Eight contact springs need a part that holds their roots and keeps their tips in line, so that the solder carries no lasting load. 2,000,000 a year; it goes through soldering, then lives at up to 60 °C. V-0.

Datum: middle of the jack's face, lower edge; y rearward, z up. Springs stand at 1.02 pitch about x 0. Their legs, 0.5 thick, rise to the board's underside at z 13, alternately at y 18.0 and 20.2; the roots are 1.0 wide with barbs to 1.2, and a shoulder sits at z 11.4. The arms are 0.46 wide, climb forward at 17 degrees, and end at y 2.1 with their underside at z 11.39. Each tip presses down with under 1 N, and a plug lifts it.

The board's tongue starts at y 6. Room: from y 1.2, with ledges that rise from z 11.9 to 12.0 at the front, where they lie 9.3 apart in a space 12.2 wide; behind y 11.6, 9.3 wide as far as y 21.55. Stay above the plug, z 10.94, and below z 13.9.

The load never goes away and the part sees solder heat, so I choose PBT-GF30 V0, injection moulded with every slot along the pull.

Slots of 1.0 x 0.5 take the roots, and the barbs bite 0.1 a side. At 1.02 pitch a single row would leave 0.02 between slots; the staggered legs give 1.04.

The plate is 1.0 thick and 11.2 wide where it rides on the ledges. From y 8.6 back it is 1.6 thick: this is the depth of the roots, down to the springs' shoulders, and it stiffens the plate against the preload. A window lets the arms rise.

At the front a comb has slots 0.56 wide, 0.05 clear on each side of an arm, with teeth of 0.46 between. Its sill slopes at 17 degrees like the arms and reaches 0.45 under the tips. On each side of the comb the plate's lower front edge is chamfered, to lead it on to the ledges if the preload has bent it down.

CAD program (CadQuery, mm):

```python
"""Carrier."""

from math import radians, tan
import cadquery as cq

WALL = 1.1
EDGE_R = 0.3
PLAY = 0.1
NOSE_L = 11.6
PLUG_H = 6.8
PLUG_Z = 4.05
PIN_PITCH = 1.02
PIN_X = [(pin - 3.5) * PIN_PITCH for pin in range(8)]
FRONT_T = 1.2
BOARD_T = 1
BOARD_Z = 13
BOARD_TOP = BOARD_Z + BOARD_T
BOARD_Y = NOSE_L
TONGUE_W = 11.2
TUB_W = 9.3
SPRING_T = 0.5
SPRING_W = 0.46
LEG_Y = (18, 20.2)
SLOPE = 17
ROOT_W = 1
ROOT_H = 1.6
PIN_AT = [(x, LEG_Y[pin % 2]) for pin, x in enumerate(PIN_X)]
CARRIER_W, CARRIER_END, CARRIER_Z = TUB_W - PLAY, LEG_Y[1] + 1.3, 12
COMB_T, COMB_L, COMB_Z, COMB_TOP, WINDOW_END = 0.8, 0.9, PLUG_Z + PLUG_H + PLAY, BOARD_TOP - 2 * PLAY, 7.5
SILL_Y, SILL_Z = 2.55, 11.25  # the rear edge of the sill that the springs' tips press on


def level(z):
    return cq.Workplane("XY", origin=(0, 0, z))


def slab(width, low, high, z, height):
    """A block of one width from low to high, centred across, extruded from z."""
    return level(z).center(0, (low + high) / 2).rect(width, high - low).extrude(height)


back, slot = FRONT_T + COMB_T, SPRING_W + PLAY

# A plate under the board, wider where it rides on the ledges in the nose, with a window for the springs' tips
plate_t = CARRIER_Z - BOARD_Z
carrier = (
    slab(TONGUE_W, FRONT_T, BOARD_Y - WALL, BOARD_Z, plate_t)
    .union(slab(CARRIER_W, FRONT_T, CARRIER_END, BOARD_Z, plate_t))
    .cut(slab(2 * PIN_X[-1] + slot, back, WINDOW_END, BOARD_Z, plate_t))
    .faces("<Y").edges("not >Z").chamfer(EDGE_R)
)

# A pad with a slot for each spring's root; it runs on toward the window, and stiffens the plate against their preload
carrier = (
    carrier
    .union(slab(CARRIER_W, WINDOW_END + WALL, CARRIER_END, BOARD_Z, -ROOT_H))
    .cut(level(BOARD_Z).pushPoints(PIN_AT).rect(ROOT_W, SPRING_T).extrude(-ROOT_H))
)

# The comb keeps each spring's tip in line, and preloaded on the sill
carrier = carrier.union(slab(CARRIER_W, FRONT_T, back + COMB_L, COMB_Z, COMB_TOP - COMB_Z))
for x in PIN_X:
    carrier = carrier.cut(
        cq.Workplane("YZ", origin=(x, 0, 0))
        .polyline([
            (back, SILL_Z + (SILL_Y - back) * tan(radians(SLOPE))), (SILL_Y, SILL_Z), (SILL_Y, COMB_Z),
            (WINDOW_END, COMB_Z), (WINDOW_END, COMB_TOP), (back, COMB_TOP),
        ])
        .close()
        .extrude(slot / 2, both=True)
    )

result = carrier
```
